The front half of a plush toy's electronics pod carries the speaker and a safety cord. Datum is the middle of the parting plane, x across and y up as seen from behind. The rear shell meets it there on a 76 x 58 mm outline with 9 mm corners, and has a rebate 1.2 mm wide and 1.7 mm deep. Its four screw posts, at (±29.5, ±21), end 11.2 mm forward; so does a tray, screwed at (-14, -22) and (14, 22). The speaker, 36 mm across and 6 mm high with a 30 mm cone, faces forward on a gasket squeezed to 2 mm: a round skirt on the tray, 35.6 mm across, reaches on to 15.3 mm forward and clamps the speaker's rim. A cable plug of 19 x 6 mm enters the top edge, centred 0.5 mm behind the parting. At the top, x = -18, a 2 mm cord pulls forward with up to 90 N. It is used indoors; 30,000 a year.

The depth adds up from the parts: 11.2 mm to the tray, 0.6 mm of air, 6 mm of speaker, 2 mm of gasket and a 2.2 mm wall make 22 mm. The shell is ABS, injection moulded with 1 degree of draft.

A ring 4 mm high with a 36.4 mm bore centres the speaker. In front of the cone are 37 holes of 2 mm, within a 27 mm circle. Six bosses, cored 1.8 mm for 2.2 mm thread-forming screws, rise to the posts and tray. A lip 1 mm thick and 1.5 mm high enters the rebate, and a notch 20 mm wide and 2.7 mm deep makes room for the plug.

The cord's eyelet stands 5 mm out from the top. Its two legs are about 2.4 x 5 mm: 45 N x 3.75 mm / 10 mm3 = 17 MPa, well within ABS.

CAD program (build123d, mm):

```python
"""Pod front shell."""

import math
from collections import namedtuple
from build123d import *

DRAFT, BOSS_DRAFT, SHUT_OFF = 1, 0.6, 5
PLAY = 0.2
POD = (76, 58, 9)
POD_FRONT = 22
POD_WALL = 2.2
POD_EDGE = 3.5
LIP_W, LIP_H = 1.0, 1.5
BOSS_D = 4.6
PILOT_D = 1.8
LEAD_IN = 0.3
POD_SCREWS = [(i * 29.5, j * 21) for i in (-1, 1) for j in (-1, 1)]
EYELET_X, EYELET, EYELET_SLOT = -18, (13, 5, 5), (8, 2.5)  # 17 MPa in its legs at a pull of 90 N
SPEAKER_D = 36
GRILLE, GRILLE_D = ((4.5, 6), (8.5, 12), (12.5, 18)), 2
RIB = 1.2
SEAT_H = 4
FLOOR_Z = POD_WALL - POD_FRONT
TRAY_Z = -11.2
TRAY_SCREWS = [(-14, -22), (14, 22)]
BOARD_Z = 2.2
Plug = namedtuple("Plug", "pins pitch ends depth height")  # side entry
POD_PLUG = Plug(12, 1.25, 3, 4.2, 3.4)
HOOD = (19, 12.5, 6)
HOOD_Z = BOARD_Z - POD_PLUG.height / 2
UP = (Align.CENTER, Align.CENTER, Align.MIN)
DOWN = (Align.CENTER, Align.CENTER, Align.MAX)


def slab(size, plane, amount, grow=0, taper=0):
    """A prism on a rounded rectangle (width, height, corner), grown all round."""
    with BuildPart() as prism:
        with BuildSketch(plane):
            RectangleRounded(size[0] + 2 * grow, size[1] + 2 * grow, size[2] + grow)
        extrude(amount=amount, taper=taper)
    return prism.part


def downward(z):
    return Plane((0, 0, z), x_dir=(1, 0, 0), z_dir=(0, 0, -1))


def peg(d, tip, root, draft=DRAFT):
    """A drafted round along z: d across at its tip, thicker toward its root."""
    r = d / 2 + abs(root - tip) * math.tan(math.radians(draft))
    return Solid.make_cone(d / 2, r, abs(root - tip), Plane((0, 0, tip), z_dir=(0, 0, root - tip)))


def pilot(mouth, floor):
    """The cored hole for a thread-forming screw, with its lead-in."""
    plane = Plane((0, 0, mouth), z_dir=(0, 0, floor - mouth))
    return peg(PILOT_D, mouth, floor, -BOSS_DRAFT).fuse(Solid.make_cone(PILOT_D / 2 + LEAD_IN, PILOT_D / 2 - LEAD_IN, 2 * LEAD_IN, plane))


def tub(size, plane, depth, edge, less=0):
    """A drafted tub from its rim on that plane to a floor with a round edge; with less, the room inside it."""
    with BuildPart() as body:
        add(slab(size, plane, depth - less, -less, DRAFT))
        fillet(body.faces().sort_by(Axis(plane.origin, plane.z_dir))[-1].edges(), edge - less)
    return body.part


def grille_holes():
    return [(0, 0), *((r * math.cos(math.tau * k / count), r * math.sin(math.tau * k / count)) for r, count in GRILLE for k in range(count))]


def plug_window(beyond=0):
    """In the pod's top, part in each shell; it may run on beyond the wall."""
    with BuildPart() as window:
        with BuildSketch(Plane.XZ.offset(-POD[1] / 2 - beyond)):
            for way in (1, -1):
                Trapezoid(HOOD[0] + 2 * (LEAD_IN + PLAY), HOOD[2] / 2 + way * HOOD_Z + PLAY, 90 - SHUT_OFF, rotation=90 - 90 * way, align=(Align.CENTER, Align.MIN))
        extrude(amount=beyond + POD_WALL + LEAD_IN)
    return window.part


with BuildPart() as shell:
    with Locations((EYELET_X, POD[1] / 2)):  # eyelet for the tether
        add(slab((EYELET[0], 2 * EYELET[1], 2), downward(0), EYELET[2], taper=DRAFT))
        add(slab((EYELET_SLOT[0], 2 * EYELET_SLOT[1], 0.8), downward(0), EYELET[2], taper=-DRAFT), mode=Mode.SUBTRACT)
    add(tub(POD, downward(0), POD_FRONT, POD_EDGE))
    add(slab(POD, Plane.XY, LIP_H, LIP_W - POD_WALL, 3 * DRAFT))
    add(tub(POD, downward(0), POD_FRONT, POD_EDGE, POD_WALL), mode=Mode.SUBTRACT)
    add(slab(POD, Plane.XY, LIP_H, -POD_WALL), mode=Mode.SUBTRACT)
    with Locations((0, 0, FLOOR_Z)):  # the speaker's seat and grille
        Cone(SPEAKER_D / 2 + 1.5 * RIB, SPEAKER_D / 2 + 1.4 * RIB, SEAT_H, align=UP)
        Cone(SPEAKER_D / 2 + PLAY, SPEAKER_D / 2 + PLAY + LEAD_IN, SEAT_H, align=UP, mode=Mode.SUBTRACT)
        with Locations(*grille_holes()):
            Cylinder(GRILLE_D / 2, POD_WALL, align=DOWN, mode=Mode.SUBTRACT)
    with Locations(*POD_SCREWS, *TRAY_SCREWS):
        add(peg(BOSS_D, TRAY_Z, FLOOR_Z))
        add(pilot(TRAY_Z, FLOOR_Z), mode=Mode.SUBTRACT)
    add(plug_window(), mode=Mode.SUBTRACT)

result = shell.part
```
